- Closes floor, rear and rear shoulder of a tank crawler's body, to IP54; 60 a year.
- Datum: body centre; x left, y back, z up, mm.
- Side walls: ledges at x ±118 to ±130, under an outline with its rear at y 305, z ±94, corners R30 below, R62 above. Finish flush. M4 at x ±124: floor y −244.5, 234.5; rear z −45, 15.
- Front wall: face y −282; M4 at x ±50, y −276. Rails 20 wide at x ±94 reach 2 behind that face, down to z −94.
- Lid gasket lies on top, y 223 to 228.
- Heat sink below, 258 × 206 about y 5: M4 at x ±124, y −92, −44, 5, 54, 102; and x ±27, ±81, y −92, 102. Its electrics, 212 wide, pass through: y −85 to 94 at the bottom. A tray above them, y −28 to 117, goes in first, shifted forward.
- Rear (x, z): 22 mm button (0, 5), M32 (−75, −30), M16 (60, 5). Floor: M5 earth stud (−100, 235).
- The walls take 2,800 N from a fall arrester; the hull's share is unknown.

The hull has to keep water out, so I want few seams. One sheet runs along the floor, up the rear and over the shoulder to y = 207, which leaves only its side edges and front edge to caulk.

It is 2 mm 5052, laser cut, then rolled to inner radii of 28 and 60 mm; this alloy bends well, and a steel sheet would weigh nearly three times as much. The sheet is 259.4 mm wide, so it drops between the ledges' ends with 0.3 mm on each side.

The window for the electrics is 218 × 182 mm: 3 mm of room on each side of the 212, and 1 to 2 mm at front and rear. Along its front and rear there is no wall to screw into, so those eight holes are 5.4 mm and take clinch nuts. M4 clinch nuts need about 6.9 mm from their centres to the window's edge, or the edge bulges and they hold less well. The heat sink's rows at y −92 and 102 would leave them 6, so I put the nuts 7 mm from the edge, at y −93 and 103. I ask the heat sink's designer to move these eight holes 1 mm outward too, in the sink and in its gasket; their centres are then still 5 mm inside the sink's edge. The sheet is to be cut only once that is agreed, because the screws would otherwise miss the nuts by 1 mm. Two notches, 21 mm wide, clear the rails.

The window's corners have a radius of only 3 mm. What they see when the fall arrester pulls is still to be tested.

The model, in CadQuery:

```python
"""Hull."""

import cadquery as cq

CLEARANCE = {3: 3.4, 4: 4.5, 5: 5.5, 6: 6.6, 8: 9, 16: 17.5}  # ISO 273, medium
WHEELBASE = 345
BODY_LENGTH = 610
BODY_HEIGHT = 188
TOP, BELLY = BODY_HEIGHT / 2, -BODY_HEIGHT / 2
SHOULDER_R = 62
CHIN_R = 30
BAY = 236  # between the side walls
HULL_T, HULL_LAP, HULL_LIP_Y = 2, 12, 207
FLOOR = BELLY + HULL_T
HULL_SCREW_X = (BAY + HULL_LAP) / 2
HULL_SCREW_Z, HULL_FRONT_SCREW_X = (-45, 15), 50
WALL_Y, WALL_T = -282, 12
WALL_MID_Y = WALL_Y + WALL_T / 2
BAR_LENGTHS = {"Front": 120, "Rear": 100}  # along y
BAR_Y = dict(zip(BAR_LENGTHS, (-WHEELBASE / 2, WHEELBASE / 2)))
YOKE_SCREW_Y = 12
RAIL_X = 94
RAIL_WIDTH = 20
RAIL_SEAT = 2
SINK_Y = 5
HULL_WINDOW = (218, 182)
SINK_SCREW_Y, SINK_NUT_X, CLINCH_NUT = (-92, -44, 5, 54, 102), (-81, -27, 27, 81), (5.4, 7.9, 2)
CLINCH_NUT_EDGE = 7  # from the nuts' centres to the window's edge; M4 needs about 6.9
STOP_AT = (0, 5)
STOP_D = 22
POWER_SOCKET_AT, POWER_SOCKET_D = (-75, -30), 32
DATA_SOCKET_AT, DATA_SOCKET_D = (60, 5), 16
EARTH_AT = (-100, 235)


def both(size):
    return -size / 2, size / 2


def yoke_stations():
    """y of the magnet bars' ears, from front to rear."""
    return [BAR_Y[end] + y for end, length in BAR_LENGTHS.items() for y in both(length + 2 * YOKE_SCREW_Y)]


def hull_stations():
    """y of the hull's screws beside the outer ears."""
    return min(yoke_stations()), max(yoke_stations())


def hull_screws():
    """Those in the floor, and those in the rear."""
    sides = both(2 * HULL_SCREW_X)
    return ([(x, y) for x in sides for y in hull_stations()] + [(x, WALL_MID_Y) for x in both(2 * HULL_FRONT_SCREW_X)],
            [(x, z) for x in sides for z in HULL_SCREW_Z])


def sink_nuts():
    """Along the front and the rear of the hull's window."""
    return [(x, SINK_Y + y) for x in SINK_NUT_X for y in both(HULL_WINDOW[1] + 2 * CLINCH_NUT_EDGE)]


def sink_screws():
    """Those along the sides draw the heat sink and the hull against the side walls."""
    return [(x, y) for x in both(2 * HULL_SCREW_X) for y in SINK_SCREW_Y]


def make_hull():
    """Floor, rear and rear shoulder in one sheet; its seams are caulked once it is screwed on. The heat sink closes its window."""
    rear = BODY_LENGTH / 2
    in_floor, in_rear = hull_screws()
    hull = (
        cq.Workplane("YZ")
        .moveTo(WALL_Y, BELLY)
        .lineTo(rear - CHIN_R, BELLY)
        .tangentArcPoint((rear, BELLY + CHIN_R), relative=False)
        .lineTo(rear, TOP - SHOULDER_R)
        .tangentArcPoint((rear - SHOULDER_R, TOP), relative=False)
        .lineTo(HULL_LIP_Y, TOP)
        .lineTo(HULL_LIP_Y, TOP - HULL_T)
        .lineTo(rear - SHOULDER_R, TOP - HULL_T)
        .tangentArcPoint((rear - HULL_T, TOP - SHOULDER_R), relative=False)
        .lineTo(rear - HULL_T, BELLY + CHIN_R)
        .tangentArcPoint((rear - CHIN_R, FLOOR), relative=False)
        .lineTo(WALL_Y, FLOOR)
        .close()
        .extrude(BAY / 2 + HULL_LAP - 0.3, both=True)
    )

    window = (
        cq.Workplane("XY", origin=(0, SINK_Y, BELLY))
        .rect(*HULL_WINDOW)
        .extrude(HULL_T)
        .edges("|Z")
        .fillet(3)
    )
    rails = (
        cq.Workplane("XY", origin=(0, 0, BELLY))
        .pushPoints([(x, WALL_Y) for x in both(2 * RAIL_X)])
        .rect(RAIL_WIDTH + 1, 2 * RAIL_SEAT + 1)
        .extrude(HULL_T)
    )
    hull = hull.cut(window).cut(rails)

    for places, d in (
        (in_floor + sink_screws(), CLEARANCE[4]),
        (sink_nuts(), CLINCH_NUT[0]),
        ([EARTH_AT], 5),
    ):
        hull = hull.cut(cq.Workplane("XY", origin=(0, 0, BELLY)).pushPoints(places).circle(d / 2).extrude(HULL_T))

    for places, d in (
        (in_rear, CLEARANCE[4]),
        ([STOP_AT], STOP_D + 0.4),
        ([POWER_SOCKET_AT], POWER_SOCKET_D + 0.4),
        ([DATA_SOCKET_AT], DATA_SOCKET_D + 0.4),
    ):
        hull = hull.cut(cq.Workplane("XZ", origin=(0, rear, 0)).pushPoints(places).circle(d / 2).extrude(HULL_T))
    return hull


result = make_hull()
```
